The foot of a steel gear pin has to be anchored in the thin plastic floor of a servo. Heights are from the floor's underside, against which a motor lies.

- Floor: glass-filled nylon, from 0 to 1.25 mm, with room for a hole up to Ø8 round the pin.
- Pin: foot Ø2.52 over its lowest 1.5 mm, starting at 0; it must stay fast.
- A hardened gear rests above it, lower face at 1.65, bore 2.53, end face Ø4.6. It turns at 5,650 rpm in grease and must not rub on the floor or on the wheel outside that Ø4.6.
- Side load from the pin: about 115 N at stall.
- −10 to +60 °C.
- 5,000 a year.

Pressed straight into the floor, the pin would load the nylon with 115 / (2.5 × 1.25) = 37 MPa. A Ø6 body of the same depth, less its chamfer and the lead-in of its hole, 0.15 each, brings that down to 115 / (6 × 0.95) = 20 MPa.

The body fills the floor's 1.25 mm. A Ø4 nose rises another 0.35, to 1.6, so the gear runs on brass with 0.05 mm to spare and stays off the plastic. The nose is smaller than the gear's Ø4.6 end face, so it never touches the wheel outside.

The bore is 2.50, which grips the pin's foot by 0.02, and a small chamfer at each mouth starts the pin. C360 brass turns cleanly on a bar lathe in one setting, which keeps bore and body concentric, and it runs well against hard steel. A knurl on the body holds it in the nylon.

The part in build123d (millimetres):

```python
"""Lower centre bush, drawn upside down: z = 0 is the tip of the nose, which stands 1.6 above the floor's underside."""

from collections import namedtuple
from build123d import *

Bush = namedtuple("Bush", "d length nose_d nose_l bore")
CENTRE_BORE = 2.5
LOWER_BUSH = Bush(6, 1.6, 4, 0.35, CENTRE_BORE)
BUSH_MOUTH = 0.1
EDGE = 0.15
UP = (Align.CENTER, Align.CENTER, Align.MIN)
DOWN = (Align.CENTER, Align.CENTER, Align.MAX)


def top_edges(part):
    return part.faces().sort_by(Axis.Z)[-1].outer_wire().edges()


size = LOWER_BUSH

with BuildPart() as part:
    Cylinder(size.nose_d / 2, size.nose_l, align=UP)
    with Locations((0, 0, size.length)):
        Cylinder(size.d / 2, size.length - size.nose_l, align=DOWN)  # its knurl is drawn smooth
    chamfer(top_edges(part), EDGE)
    Cylinder(size.bore / 2, size.length, align=UP, mode=Mode.SUBTRACT)
    chamfer(part.edges(Select.LAST).filter_by(GeomType.CIRCLE).group_by(SortBy.RADIUS)[0], BUSH_MOUTH)

result = part.part
```
